Behind the thin cover of a wall lamp, something must carry the arm's moment, 6.6 N·m, from the central nipple out to two studs. The nipple is 13 mm across with two flats 12 mm apart, parallel to the line of the studs, and must not turn. The 8-32 studs (4.17 mm) stand at x = ±44.45 mm from its axis. An earth stud with a 5.5 mm foot is welded to the cover at (26, 22) and must come through. The cover is 1 mm steel with a flat inside face 103 mm across; a lock nut clamps the piece against it. Indoors and dry, 5,000 a year.

The moment becomes a push and a pull of 74 N at the studs, which bends whatever lies between: 74 N × 44.45 mm = 3.3 N·m at the middle. Spread over the full width, that is some 220 MPa in the flat face of the 1 mm cover alone and about 25 MPa in a 3 mm disc. But the moment enters through the arm's collar, only 16 mm across, and at its edge the stress peaks at about 3M/(πrt²). In the cover alone that is 3 × 6,600 / (π × 8 × 1²) = 790 MPa, and it would yield. In the disc it is 88 MPa, which holds: soft steel sheet yields at some 140 MPa or more.

It fills the flat of the cover, 103 mm across, so it also backs the sheet wherever the arm's collar and the stud nuts press. The centre hole is 13.3 mm with flats 12.3 mm apart: 0.15 mm of play on each side lets the nipple slide in but not spin. The stud holes are 4.8 mm, and a 6 mm hole clears the earth stud's foot.

All edges are straight through the sheet, so galvanised steel DX51D is pierced and blanked in one stroke. The lamp's mains leads loop behind the disc, so it is then tumbled to take off the burrs, which could cut their insulation.

CAD program (FreeCAD, mm):

```python
"""Backing plate. Carries the arm's moment to the studs; its double-D hole keys the nipple."""

import FreeCAD as App
import Part
from FreeCAD import Vector

NIPPLE_HOLE = 13.3
NIPPLE_HOLE_FLATS = 12.3
STUD_HOLE = 4.8
BOX_PITCH = 88.9  # screws of a 4 in NEMA OS 1 outlet box
BACKING_D = 103
BACKING_T = 3
WELD_STUD_HOLE = 6
STUDS = [(side * BOX_PITCH / 2, 0) for side in (1, -1)]
CANOPY_EARTH_AT = (26, 22)


def double_d(d, flats, depth):
    """A round hole with two flats, which keys a piece to a nipple."""
    flat_bar = Part.makeBox(2 * d, flats, depth, Vector(-d, -flats / 2, 0))
    return Part.makeCylinder(d / 2, depth).common(flat_bar)


holes = [Part.makeCylinder(STUD_HOLE / 2, BACKING_T, Vector(x, y, 0)) for x, y in STUDS]
holes.append(Part.makeCylinder(WELD_STUD_HOLE / 2, BACKING_T, Vector(*CANOPY_EARTH_AT, 0)))
holes.append(double_d(NIPPLE_HOLE, NIPPLE_HOLE_FLATS, BACKING_T))

plate = Part.makeCylinder(BACKING_D / 2, BACKING_T).cut(holes)

result = plate
Part.show(result)
```
